The lid of our pump box, which stands on the floor, has open holes for keys and a display, and we want one piece that seals them. The lid has a recess of 92.8 x 126.8 mm, 0.3 mm deep, with 10.4 mm corners. From its centre, four 14 mm holes lie at x = -24, -8, 8 and 24, y = -44. Under each is a key whose plunger ends 0.2 mm below the recess; a press must go down about 0.5 mm. A 22 x 18 mm display window is at (0, -21). A rocker switch, with a bezel 15 mm wide and 21 mm long, stands at (33, 26) and must stay free. Expect damp fingers and wiping. 30,000 a year.

One clear film can be window, key cover and seal at once. PET stands wiping and repeated flexing, and a steel-rule die cuts outline and opening in one stroke.

The film is 0.15 mm thick. It must bend over a 14 mm hole with a light press: 0.5 mm down over a 7 mm radius strains it by only about 0.3%. In the 0.3 mm recess, on about 0.05 mm of adhesive, its face lies 0.1 mm below the lid, so fingers don't catch its edge.

It measures 92 x 126 mm with 10 mm corners, which leaves 0.4 mm all round for placing it by hand.

The only opening is for the rocker, 15.9 x 22.2 mm, about 0.5 mm clear of the bezel on each side. Keys and display stay covered, so nothing drips in there. The adhesive on the back is left out over them, to keep the window clear and the keys free.

The part in CadQuery (millimetres):

```python
"""Face panel. A clear film that seals the display and the keys. Its outer face is at z = 0, with the origin over the centre of the recess."""

import cadquery as cq

PANEL_W = 92
PANEL_L = 126
PANEL_T = 0.15
PANEL_R = 10
ROCKER_AT, ROCKER_L, ROCKER_W, ROCKER_WINDOW = (33, 26), 19.2, 12.9, 3  # the lid's cut-out for a rocker switch with a 21 x 15 bezel; the film's opening is larger by the last figure each way

BEZEL_X, BEZEL_L = (ROCKER_W + ROCKER_WINDOW) / 2, ROCKER_L + ROCKER_WINDOW

opening = (
    cq.Workplane("XY")
    .center(*ROCKER_AT)
    .rect(2 * BEZEL_X, BEZEL_L)
    .extrude(-PANEL_T)
    .edges("|Z")
    .fillet(1)
)

result = (
    cq.Workplane("XY")
    .rect(PANEL_W, PANEL_L)
    .extrude(-PANEL_T)
    .edges("|Z")
    .fillet(PANEL_R)
    .cut(opening)
)
```
